The iron core of a servo motor's rotor is 70 mm long and carries the magnets. It is to be built from one repeated piece.

- Shaft: 28 mm seat, with a keyway 6 mm wide and 2.2 mm deep.
- Magnets: eight round the core, inner radius 23 mm, each spanning 42°. They are bonded on and need guides.
- There are two rows of magnets, each half the core's length, turned 7.5° against each other. Both rows share the one keyway.
- Torque: 14 N m at peak, in both directions.
- Twelve stator teeth make the field ripple at 1,000 Hz at 5,000 rpm; losses must stay low.
- 6,000 cores a year.

A solid core would carry eddy currents at 1,000 Hz, so it is split into 0.35 mm sheets of electrical steel, 200 to a core. At 1.2 million sheets a year a progressive die is the natural tool.

The skew comes free. The key tab stands 3.75° off a pole, half of the 7.5°. Turn the sheet over and the poles move to the other side of the tab, so one die makes both rows.

The bore is 27.96 mm, a 0.04 mm press on the shaft. The tab is 5.94 mm wide, which leaves 0.03 mm on each side, and stands 0.2 mm above the keyway's floor, so it sets the angle and doesn't disturb the press fit. The press carries the torque: even if only the ring inside the eight holes is counted, 28 to 33 mm across, it grips with 42 MPa, and at a friction of 0.1 the core holds about 360 N m against the 14.

Neighbouring magnets leave 1.2 mm between them at the core. Nubs 1 mm wide and 0.6 mm high stand in those gaps and place the magnets for bonding. Eight 4 mm holes lie on the pole axes.

The model, in build123d:

```python
"""Rotor lamination."""

from build123d import *

sheet_t = 0.35
poles, skew, core_d, seat_d = 8, 7.5, 46, 28
nub_w, nub_h, vent_r, vent_d = 1, 0.6, 18.5, 4
tab_w, tab_h = 6, 2.2
seat_press = 0.04  # the bore is so much smaller than the shaft's seat


def rotor_sheet():
    """The key tab stands half the skew off a pole, so the second row is the same sheet turned over."""
    with BuildSketch() as sheet:
        Circle(core_d / 2)
        with PolarLocations(core_d / 2, poles, (skew + 360 / poles) / 2):
            RectangleRounded(2 * nub_h, nub_w, 0.25)
        with PolarLocations(vent_r, poles, skew / 2):
            Circle(vent_d / 2, mode=Mode.SUBTRACT)
        Circle((seat_d - seat_press) / 2, mode=Mode.SUBTRACT)
        with Locations((seat_d / 2 - tab_h + 0.2, 0)):
            RectangleRounded(4, tab_w - 0.06, 0.3, align=(Align.MIN, Align.CENTER))
    return sheet.sketch


with BuildPart() as sheet:
    extrude(rotor_sheet(), sheet_t)

result = sheet.part
```
